- Two half shells of 3 mm sheet make a drum round a robot's base. They are screwed down at the foot, but their upper edges are free where they meet. This part ties them together there.
- Datum: the drum's axis and its upper edge; the seam is at 0°.
- The shells' outside radius is 263 mm. Each spans 152° from the seam, and the rear is open.
- Each shell has one M6 press nut, flush outside, at +76° and −76°, 24 mm below the edge.
- A gauge pin passes over the edge, 2.5 mm above it, at 260 to 264 mm radius.
- It comes off whenever the cables inside are serviced, and hands touch it.
- Load: someone leaning on the drum.
- Dusty, splashed hall; visible from the front.
- 400 robots a year, one each.

The nuts lie 152° apart, so the strap is a long band that hugs both shells and covers the seam between them.

It is rolled from 3 mm S235 to an inside radius of 263 mm, the shells' outside. It spans 160°, which leaves 4°, or 18 mm, beyond each hole. With a height of 48 mm the holes lie in its middle while its upper edge is level with the drum's, so the gauge pin keeps its 2.5 mm.

The two holes are 7 mm wide. That gives an M6 screw 1 mm of play for the scatter of three rolled sheets, and large washers cover it. Undoing two screws frees the shells' tops.

Laser cutting and rolling need no tool of their own. The strap is too long for a tumbler, so its edges are brushed by 0.2 mm while it is flat. Powder coating protects it.

The part in FreeCAD (millimetres):

```python
"""Drum strap. The seam lies on +x; z = 0 is the strap's lower edge, 48 mm below the drum's upper edge."""

import FreeCAD as App
import Part
from FreeCAD import Vector

X = Vector(1, 0, 0)
Z = Vector(0, 0, 1)
BRUSHED_EDGE = 0.2

DRUM_R = 260
DRUM_T = 3
DRUM_ARC = 152
STRAP_ARC, STRAP_H = 160, 48  # a strap ties the drum's halves together at the top, over their seam
DRUM_HOLE = 7


def rolled(radius, thickness, height, arc):
    """A sheet that is rolled about z; its middle lies on +x."""
    profile = Part.Face(Part.makePolygon([
        Vector(radius, 0, 0),
        Vector(radius + thickness, 0, 0),
        Vector(radius + thickness, 0, height),
        Vector(radius, 0, height),
        Vector(radius, 0, 0),
    ]))
    return profile.rotated(Vector(), Z, -arc / 2).revolve(Vector(), Z, arc)


part = rolled(DRUM_R + DRUM_T, DRUM_T, STRAP_H, STRAP_ARC)
part = part.makeChamfer(BRUSHED_EDGE, part.Edges)

hole = Part.makeCylinder(DRUM_HOLE / 2, 4 * DRUM_T, Vector(DRUM_R - DRUM_T, 0, STRAP_H / 2), X)
for s in (1, -1):
    part = part.cut(hole.rotated(Vector(), Z, s * DRUM_ARC / 2))

result = part
Part.show(result)
```
